The middle part of a weatherproof cover over a carrier's electrics forms roof, nose and rear wall. Positions are x rearward from the machine's middle and z up from the ground.

- Side skins, joined along its edges: inner faces 894 mm apart from x −137 to 400, closing in at 10° a side towards the nose and to 734 mm at the roof's rear end, x 722; down the rear wall they open to 894 mm again at z 498.
- Tub end plates: outer faces at x −688 and 738, tops at z 468, to be overlapped down to z 450.
- Two bearers support the roof from below at x ±365, upper faces at z 583.5. A cargo box with 300 kg stands above them, held by M8 bolts at y ±290 and ±350.
- Removable lids: 280 × 510 mm on the roof at x 185; 720 × 108 mm on the rear wall at z 522. Both seal on foam.
- Rain, hosing, brushwood.
- 50 a year.

Water is the main concern, so roof, nose and rear wall are one sheet with three folds, and no seam crosses the roof. The 1.5 mm 5052 alloy bends and welds well and keeps the cover light enough to lift off.

It carries little of the cargo. Over the bearers the box squeezes the sheet against steel, and the bolts pass through 11 mm holes with 1.5 mm of play all round. Those eight gaps would let water in, so flange sealant goes round each bolt as the box is fitted. The sheet has to stay flat there, so the folds are kept well away.

The nose goes down in two steps, out to x −758 and back to −692. The rear wall leans forward slightly and stops at z 450, outside the tub's plate.

The openings are 240 × 470 mm and 680 × 68 mm, which leaves a 20 mm rim under each lid for its foam. Pressed-in nuts sit along the middle of that rim, 12 for the roof lid and 14 for the rear one, because 1.5 mm is too thin to tap.

The part in CadQuery (millimetres):

```python
"""Deck."""

import cadquery as cq
import math

BEARER_X = 365
COVER_T, COVER_Y, DECK_Z, SKIRT_Z = 1.5, 447, 585, 450
ROOF = DECK_Z - COVER_T
NOSE_TOP, NOSE_TIP, CHIN_X = -675, (-758, 523), -692
KINK, CREASE_X, TAPER = (-551, 506), (-137, 400), 10  # TAPER: the nose narrows by this angle
ROOT_GAP = 0.15
TAIL_X, TAIL_CREASE_Z, TAIL_INSET = (743.5, 722.5), 498, 80
HATCH, HATCH_X, CONSOLE, CONSOLE_Z = (280, 510), 185, (720, 108), 522  # two screwed lids: one in the deck, one in the rear wall
LID_RIM = 20
LID_R = 12
CLINCH = {4: (5.4, 7.9, 2), 6: (8.7, 11, 4)}  # shank, body, height
BOX_BOLTS = (-350, -290, 290, 350)


def polygon_face(points):
    return cq.Face.makeFromWires(cq.Wire.makePolygon(points, close=True))


def folded(panels, side, t, r):
    """Bent sheet from the corners of its flat panels. The metal lies to `side` of the first; each other panel starts with the edge that it is bent on."""
    panels = [[cq.Vector(*p) for p in panel] for panel in panels]
    first = polygon_face(panels[0]).normalAt()
    normals, bends = [first if first.dot(cq.Vector(*side)) > 0 else first * -1], []

    def inward(panel, a, along):
        way = sum(panel, cq.Vector()) * (1 / len(panel)) - a
        return (way - along * way.dot(along)).normalized()

    def on_line(panel, a, along):
        return [(p - a).dot(along) for p in panel if (p - a).cross(along).Length < 1e-4]

    def set_back(panel, a, way):
        kept = []
        for p, q in zip(panel, panel[1:] + panel[:1]):
            u, v = (p - a).dot(way), (q - a).dot(way)
            if u > 0:
                kept.append(p)
            if u * v < 0:
                kept.append(p + (q - p) * (u / (u - v)))
        return kept

    for k, child in enumerate(panels[1:], 1):
        a, along = child[0], (child[1] - child[0]).normalized()
        j = next(j for j in range(k) if len(on_line(panels[j], a, along)) == 2)
        out, into = inward(panels[j], a, along) * -1, inward(child, a, along)
        angle, axis, n = out.getAngle(into), out.cross(into).normalized(), normals[j]
        up = into.dot(n) > 0
        normals.append(n * math.cos(angle) + axis.cross(n) * math.sin(angle))
        back = (r + t * up) * math.tan(angle / 2)
        bends.append((j, k, a - out * back, a + into * back, out, into, along, axis, angle, r + t if up else -r))

    for j, k, start, end, out, into, *_ in bends:
        panels[j], panels[k] = set_back(panels[j], start, out * -1), set_back(panels[k], end, into)

    solids = [cq.Solid.extrudeLinear(polygon_face(panel), n * t) for panel, n in zip(panels, normals)]
    for j, k, start, end, out, into, along, axis, angle, centre in bends:
        spans, n = (on_line(panels[j], start, along), on_line(panels[k], end, along)), normals[j]
        p, q = start + along * max(map(min, spans)), start + along * min(map(max, spans))
        pivot = start + n * centre
        solids.append(cq.Solid.revolve(polygon_face([p, q, q + n * t, p + n * t]), math.degrees(angle), pivot, pivot + axis))
    return solids[0].fuse(*solids[1:], tol=1e-5).clean()


def between(a, b, z):
    """x on the line from a to b at height z."""
    return a[0] + (b[0] - a[0]) * (z - a[1]) / (b[1] - a[1])


def cheek_y(x):
    return COVER_Y - max(KINK[0] - x, 0) * math.tan(math.radians(TAPER))


def facet(x, z, s):
    """A point of the long front facet."""
    return (x, s * (COVER_Y - (between(KINK, (CREASE_X[0], ROOF), z) - x) * math.tan(math.radians(TAPER))), z)


def tail_x(z):
    return between((TAIL_X[0], SKIRT_Z), (TAIL_X[1], ROOF), z)


def cover_corners(s):
    y = s * COVER_Y
    return dict(
        chin=(CHIN_X, s * cheek_y(CHIN_X), SKIRT_Z),
        jaw=facet(between((CHIN_X, SKIRT_Z), NOSE_TIP, KINK[1]), KINK[1], s),
        tip=facet(*NOSE_TIP, s),
        brow=facet(NOSE_TOP, ROOF, s),
        front=(CREASE_X[0], y, ROOF),
        rear=(CREASE_X[1], y, ROOF),
        heel=(TAIL_X[0], y, SKIRT_Z),
        hip=(tail_x(TAIL_CREASE_Z), y, TAIL_CREASE_Z),
        tail=(TAIL_X[1], s * (COVER_Y - TAIL_INSET), ROOF),
    )


TAIL_NORMAL = cq.Vector(ROOF - SKIRT_Z, 0, TAIL_X[0] - TAIL_X[1]).normalized()


def rim_points(size, along_x, along_y):
    """Screws evenly spaced round a lid."""
    def spread(length, count):
        return [(length - LID_RIM) * (k / (count - 1) - 0.5) for k in range(count)]

    xs, ys = spread(size[0], along_x), spread(size[1], along_y)
    return [(x, y) for x in xs for y in ys if x in (xs[0], xs[-1]) or y in (ys[0], ys[-1])]


# size, seat, screws; seat: on the cover's outer face, z pointing outward
LIDS = {
    "Hatch": (HATCH, cq.Plane((HATCH_X, 0, DECK_Z), (1, 0, 0), (0, 0, 1)), rim_points(HATCH, 3, 5)),
    "Console": (
        CONSOLE,
        cq.Plane(cq.Vector(tail_x(CONSOLE_Z), 0, CONSOLE_Z) + TAIL_NORMAL * COVER_T, (0, 1, 0), TAIL_NORMAL),
        rim_points(CONSOLE, 7, 2),
    ),
}


def make_deck():
    """Roof, nose and rear wall in one sheet."""
    left, right = (
        {n: (x, y - s * ROOT_GAP * (n in ("jaw", "chin")), z) for n, (x, y, z) in cover_corners(s).items()}
        for s in (-1, 1)
    )

    def across(*names):
        return [left[names[0]]] + [right[n] for n in names] + [left[n] for n in names[:0:-1]]

    sheet = folded(
        [
            across("brow", "front", "rear", "tail"),
            across("brow", "tip"),
            across("tip", "jaw", "chin"),
            across("tail", "hip", "heel"),
        ],
        (0, 0, 1), COVER_T, COVER_T,
    )
    deck = cq.Workplane(obj=sheet)

    for size, seat, screws in LIDS.values():
        opening = (
            cq.Sketch()
            .rect(size[0] - 2 * LID_RIM, size[1] - 2 * LID_RIM)
            .vertices()
            .fillet(LID_R)
            .reset()
            .push(screws)
            .circle(CLINCH[6][0] / 2)
            .reset()
        )
        deck = deck.cut(cq.Workplane(seat).placeSketch(opening).extrude(2 * COVER_T, both=True))

    bolts = (
        cq.Workplane("XY", origin=(0, 0, ROOF))
        .pushPoints([(e * BEARER_X, y) for e in (-1, 1) for y in BOX_BOLTS])
        .circle(11 / 2)
        .extrude(2 * COVER_T, both=True)
    )
    return deck.cut(bolts)


result = make_deck()
```
